Please close an opening in the underside of a robot's motor cover. The cover is painted cast aluminium and surrounds a servo motor and its connectors.

The opening is a milled well, 38 × 76 mm with 9 mm corner radii, reached from below. The cover's underside slopes there, so the well is about 42 mm deep at one corner and only 8 mm at the opposite one. At its top, which is level, a ledge 3 mm wide runs all round. The ledge faces down and leaves a hole of 32 × 70 mm into the motor room.

The closure carries no load except its own weight and a water jet from below; the robot is to meet IP65. It also sees grinding dust, coolant, oil mist and vibration. It stays shut in normal service. There is one per robot, so 300 a year.

Nitrile suits the coolant and oil mist, and it follows small errors in the ledge. A flat piece is enough because the well already surrounds it, so it can be laser-cut from sheet without a mould.

The plug is 37.6 × 75.6 mm, with the same 9 mm corners as the well. That leaves 0.2 mm on each side, so it slides up the well, 42 mm at most, without buckling. At the top it overlaps the ledge by 2.8 mm all round, which is the glue face. Glue both seals it and holds it against its own weight.

At 6 mm thick it stays 2 mm inside the well even at the shallow corner. It spans the 32 mm hole without sagging, and a water jet from below pushes it on to the ledge. Its edge gives the glue a second face along the wall.

Taking it out means cutting the glue, which is acceptable for an opening that stays shut. The seal is to be proved in the IP65 test.

The part in OpenSCAD (millimetres):

```openscad
// Window plug.

$fn = 96;

RUBBER_T = 6;  // window plug
CAP_WINDOW = [38, 76];
CAP_WINDOW_R = 9;

module rounded(size, radius) {
    offset(r = radius)
        offset(delta = -radius)
            square(size, center = true);
}

linear_extrude(height = RUBBER_T)
    rounded([for (size = CAP_WINDOW) size - 0.4], CAP_WINDOW_R);
```
